The floor under a drone's batteries. Datum: aircraft centreline; y aft.

- Two packs, each 80 × 215 and 4.25 kg, lie side by side, centred on y −250. Gusts reach 4 g.
- It is bonded on two 12 mm square tubes at x ±74.
- Frames: rear face of one at y −500; middle of another at y −51. A third frame supports it from below at y −260.
- A strap and a bridge, each 25 wide, pass down beside the packs at y −312 and −170.
- A removable, flush camera guard, 123.4 × 103.4, is centred on y −435.
- End stops are screwed down with M4 at x ±30, y −369.5 and −130.5, and must shift 10 or 20 aft to set the balance.
- A fuse holder: M4 at x ±36, y −80.
- 60 a year.

This is a flat floor with many openings, so laser-cut plywood suits it: light, stiff, easily bonded, and no tool at 60 a year.

The board is 176 × 449 × 4 mm. At 4 g the packs press with 8.5 × 9.81 × 4 = 334 N. Four holes, 48 × 68 mm, lighten it under the packs and leave 79 mm of board along their length. Taken as a simple span of 136 mm between the tubes, the wood beside the holes sees about 22 MPa. That is fair for good plywood whose face grain runs across the board, from tube to tube, and the frame at y −260 relieves it. With the grain lengthwise, 4 mm three-ply birch is rated at only about 11 MPa here, so the cutting drawing must show the grain running across.

Notches 25.4 mm wide in both edges, cut in to x ±80, let strap and bridge pass close beside the packs. The stops get slots with 20 mm of travel, so the packs can move to trim the aircraft. The guard's opening is 124 × 104 mm, 0.3 mm clear all round.

The model, in CadQuery:

```python
"""Battery tray."""

import cadquery as cq

BOND = 0.1  # glue line
FRAME_T = 6
FRAME_Y = [-503, -260, -51, 125]
TRAY_T = 4
BATTERY = (80, 215, 115)
BATTERY_Y = -250
STRAP_Y = -312
BRIDGE_Y = -170
STRAP_W = 25
STOP_SCREW = (30, 12)
STOP_PITCH = 10
FUSE_Y = -80
FUSE_SCREW = 36
CAMERA_Y = -435
GUARD = (62, 52)


def corners(x, y):
    return [(x, y), (-x, y), (-x, -y), (x, -y)]


def stop_screws():
    return [(side * STOP_SCREW[0], BATTERY_Y + end * (BATTERY[1] / 2 + STOP_SCREW[1])) for end in (-1, 1) for side in (1, -1)]


y0 = FRAME_Y[0] + FRAME_T / 2 + BOND
y1 = FRAME_Y[2] - BOND
tray = cq.Workplane("XY").center(0, (y0 + y1) / 2).rect(176, y1 - y0).extrude(TRAY_T)

camera_window = (
    cq.Workplane("XY")
    .center(0, CAMERA_Y)
    .rect(2 * GUARD[0], 2 * GUARD[1])
    .extrude(TRAY_T)
    .edges("|Z")
    .fillet(6)
)
fuse_holes = (
    cq.Workplane("XY")
    .pushPoints([(FUSE_SCREW, FUSE_Y), (-FUSE_SCREW, FUSE_Y)])
    .circle(4.5 / 2)
    .extrude(TRAY_T)
)
# the stops shift with the packs, to set the balance
stop_slots = (
    cq.Workplane("XY")
    .pushPoints([(x, y + STOP_PITCH) for x, y in stop_screws()])
    .slot2D(2 * STOP_PITCH + 4.5, 4.5, 90)
    .extrude(TRAY_T)
)
strap_notches = (
    cq.Workplane("XY")
    .pushPoints([(side * (BATTERY[0] + 90) / 2, y) for y in (STRAP_Y, BRIDGE_Y) for side in (1, -1)])
    .rect(90 - BATTERY[0], STRAP_W + 2 * 0.2)
    .extrude(TRAY_T)
)
battery_windows = (
    cq.Workplane("XY")
    .center(0, BATTERY_Y)
    .pushPoints(corners(36, 42))
    .rect(48, 68)
    .extrude(TRAY_T)
    .edges("|Z")
    .fillet(12)
)

result = (
    tray.cut(camera_window)
    .cut(fuse_holes)
    .cut(stop_slots)
    .cut(strap_notches)
    .cut(battery_windows)
)
```
